Low between the legs of a toy shopping cart, a sloping carrier holds 0.5 kg of play food, in pieces of 40 mm and up, and covers the front axle. Take the lower of two snap sockets in each leg as the datum: the upper one is 56 mm further up a 19.5° slope, the legs' inner planes are 178 mm apart at the lower and 181 mm at the upper, and each socket has a 13.2 mm bore, 20 mm deep and open at its outer end, behind a lip of 11.8 mm that ends 3 mm in. The axle, with collars 20 mm across, crosses 27 mm down the slope and 17 mm below the line of the sockets; use is indoors, and 60,000 are needed a year.

Five newtons ask little strength, so the sockets and the axle shape this piece. It is a 2 mm polypropylene shell, injection moulded square to its deck. At the low end it rounds down in a nose that covers the axle and its collars and is open underneath.

Behind the nose the sides stop at the line of the studs. The mould can part there, and the stud rings need no slides. Each stud catches its lip by 0.6 mm, and two gussets tie its root to the deck above.

The food lies in a pan 13 mm deep, which keeps it from sliding off down the slope. The pan's walls lean 22°, so they leave the mould freely. Fifteen 16 mm holes, with ovals and small triangles between them, lighten the pan's floor, and no 40 mm piece can drop through.

CAD program (CadQuery, mm):

```python
"""Tray. X runs up its slope, Z square to its deck; the lower sockets lie at X = 30, Z = 16, and Y = 0 is midway between the legs."""

from math import cos, radians, sin, tan
import cadquery as cq

WALL = 2
RIB = 1.4
HALF, FLARE = 88.5, 1.5  # half the room between the legs at x = 0; they spread toward the rear
WHEEL_R = 45
SLOPE = 19.5
DECK = 28
NOSE_R = 24
STUD_D = 13
BARB = 0.6
LIP = 3
FINGER = 1.5
STUD_BLADE = 2.4
SNAP_PLAY, GUSSET_PITCH, GUSSET_LONG, GUSSET_LOW = 0.3, 8, 17, 5
TRAY_END, TRAY_SKIRT, PAN, PAN_DEEP, PAN_RIM, PAN_R, PAN_LEAN = 99, -3, (9, 91), 13, 6.5, 6.5, 22
TRAY_STUDS, TRAY_STUD_V, TRAY_STUD_LONG = (30, 86), 16, 20  # the first stud is behind the wheel
TRAY_HOLE_D, TRAY_PITCH, TRAY_OVAL, TRAY_DART = 16, (23.5, 34), (15, 8), (7.5, 6.5)


def half(x):
    """Half the room between the legs at x."""
    return HALF + x * tan(radians(FLARE))


def reach(start, angle, along, across=0):
    """The point so far along a slanted line in side view, and so far to its left."""
    c, s = cos(radians(angle)), sin(radians(angle))
    return start[0] + along * c - across * s, start[1] + along * s + across * c


def on_slope(u, v):
    return reach((0, WHEEL_R), SLOPE, u, v)


def outline(corners, inset=0):
    """A polygon from (x, y) or (x, y, corner radius), anticlockwise."""
    wire = cq.Wire.makePolygon([cq.Vector(c[0], c[1], 0) for c in corners], close=True)
    for x, y, radius in (c for c in corners if len(c) > 2):
        corner = min(wire.Vertices(), key=lambda v: (v.Center() - cq.Vector(x, y, 0)).Length)
        wire = wire.fillet2D(radius, [corner])
    if inset:
        wire = wire.offset2D(-inset, "intersection")[0]
    return cq.Sketch().face(wire)


def quadrants(x0, x1, blade, r):
    """Four drafted pockets that leave a cross of two blades on a shaft along X."""
    return (
        cq.Workplane("XY", origin=(0, 0, r + 1))
        .pushPoints([((x0 + x1) / 2, side * (blade / 2 + r / 2 - 0.1)) for side in (1, -1)])
        .rect(x1 - x0, r)
        .extrude(blade / 2 - r - 1, taper=1.5)
        .mirror("XY", union=True)
    )


def gussets(high):
    """Two ribs that tie the root of a stud to the wall above it."""
    side_view = outline([(-1, -GUSSET_LOW), (-1, high - 1), (-GUSSET_LONG, high - 1), (-2.5, -GUSSET_LOW)])
    return (
        cq.Workplane("XY", origin=(0, 0, high))
        .pushPoints([(0, -GUSSET_PITCH / 2), (0, GUSSET_PITCH / 2)])
        .rect(3 * GUSSET_LONG, RIB)
        .extrude(-high - 2 * GUSSET_LOW, taper=0.6)
        .intersect(cq.Workplane("XZ").placeSketch(side_view).extrude(STUD_D, both=True))
    )


def stud(d, length):
    """A snap stud along X, on the parting: a neck, a ring that the socket's lip catches, a cross of blades, and a domed end."""
    r = d / 2
    neck, catch = r - BARB - 0.1, LIP + SNAP_PLAY
    profile = outline([(-1, 0), (length + 1, 0), (length + 0.4, r, 1), (catch, r), (catch, neck), (-1, neck)])
    return (
        cq.Workplane("XZ")
        .placeSketch(profile)
        .revolve(360, (0, 0, 0), (1, 0, 0))
        .cut(quadrants(0.1, catch - 0.2, STUD_BLADE, r))
        .cut(quadrants(catch + FINGER, length - 1.5, STUD_BLADE, r))
    )


def braced_stud(length, high):
    """A stud on a root tab with gussets, for the edge of the tray."""
    return (
        cq.Workplane("XY")
        .center(-WALL / 2, 0)
        .rect(WALL - 0.4, STUD_D + 2)
        .extrude(-STUD_D / 2 - 1, taper=1)
        .intersect(cq.Workplane("YZ").circle(STUD_D / 2 + 0.8).extrude(WALL, both=True))
        .union(stud(STUD_D, length))
        .union(gussets(high))
    )


def dart(wide, high):
    """A triangle with round corners, pointing up."""
    return outline([(-wide / 2, -high / 3, wide / 8), (wide / 2, -high / 3, wide / 8), (0, 2 * high / 3, wide / 8)])


def tray_side(inset=0):
    """The tray in side view: round nose, deck and rear edge."""
    lean, low = (DECK - TRAY_SKIRT) * tan(radians(1)), TRAY_SKIRT - inset
    return outline([(-NOSE_R - lean, low), (TRAY_END + lean, low), (TRAY_END, DECK, 5), (-NOSE_R, DECK, NOSE_R)], inset)


def tray_half(u):
    return half(on_slope(u, TRAY_STUD_V)[0])


def tray_body(inset=0):
    """The tray as a solid, X along its slope; it is as wide as the legs' room at the level of its studs."""
    spread = tray_half(1) - tray_half(0)
    flank = cq.Plane(
        origin=(0, tray_half(0) - inset, TRAY_STUD_V),
        xDir=(1, spread, 0),
        normal=(-spread, 1, tan(radians(FLARE))),
    )
    room = cq.Workplane(flank).rect(4 * TRAY_END, 4 * TRAY_END).extrude(-4 * HALF)
    return (
        cq.Workplane("XZ")
        .placeSketch(tray_side(inset))
        .extrude(2 * HALF, both=True)
        .intersect(room)
        .intersect(room.mirror("XZ"))
    )


def tray_underside():
    """The open room behind the nose and below the studs."""
    return (
        cq.Workplane("XZ")
        .placeSketch(tray_side(WALL))
        .extrude(2 * HALF, both=True)
        .union(cq.Workplane("XY").box(2 * TRAY_END, 4 * HALF, 2 * TRAY_STUD_V, centered=(False, True, True)))
        .intersect(cq.Workplane("XY").box(4 * TRAY_END, 4 * HALF, 2 * TRAY_STUD_V))
    )


def tray_pan(grow=0):
    """The hollow of the pan; grown by a wall, its underside."""
    top = DECK - grow / 2
    u0, u1 = PAN
    corners = [(u, side * (tray_half(u) - PAN_RIM), PAN_R) for u, side in ((u0, -1), (u1, -1), (u1, 1), (u0, 1))]
    return (
        cq.Workplane("XY", origin=(0, 0, top))
        .placeSketch(outline(corners, -0.9 * grow))
        .extrude(DECK - PAN_DEEP - grow - top, taper=PAN_LEAN)
    )


along, across = TRAY_PITCH
tray = tray_body().cut(tray_body(WALL)).cut(tray_underside()).union(tray_pan(WALL))
peg = braced_stud(TRAY_STUD_LONG, DECK - TRAY_STUD_V)
for u in TRAY_STUDS:
    root = peg.translate((tray_half(u), 0, 0))
    for turn in (90, -90):
        tray = tray.union(root.rotate((0, 0, 0), (0, 0, 1), turn).translate((u, 0, TRAY_STUD_V)))
tray = tray.cut(tray_pan())

# Round holes, ovals between them, and darts at both ends
holes = (
    cq.Workplane("XY")
    .rarray(along, across, 3, 5)
    .circle(TRAY_HOLE_D / 2)
    .rarray(along, across, 2, 4)
    .ellipse(TRAY_OVAL[0] / 2, TRAY_OVAL[1] / 2)
    .extrude(-WALL)
)
for side in (-1, 1):
    tip = cq.Workplane("XY").placeSketch(dart(*TRAY_DART)).extrude(-WALL).rotate((0, 0, 0), (0, 0, 1), 90 * side)
    for row in (-1.5, -0.5, 0.5, 1.5):
        holes = holes.union(tip.translate((side * 1.3 * along, row * across, 0)))

result = tray.cut(holes.translate((sum(PAN) / 2, 0, DECK - PAN_DEEP)))
```
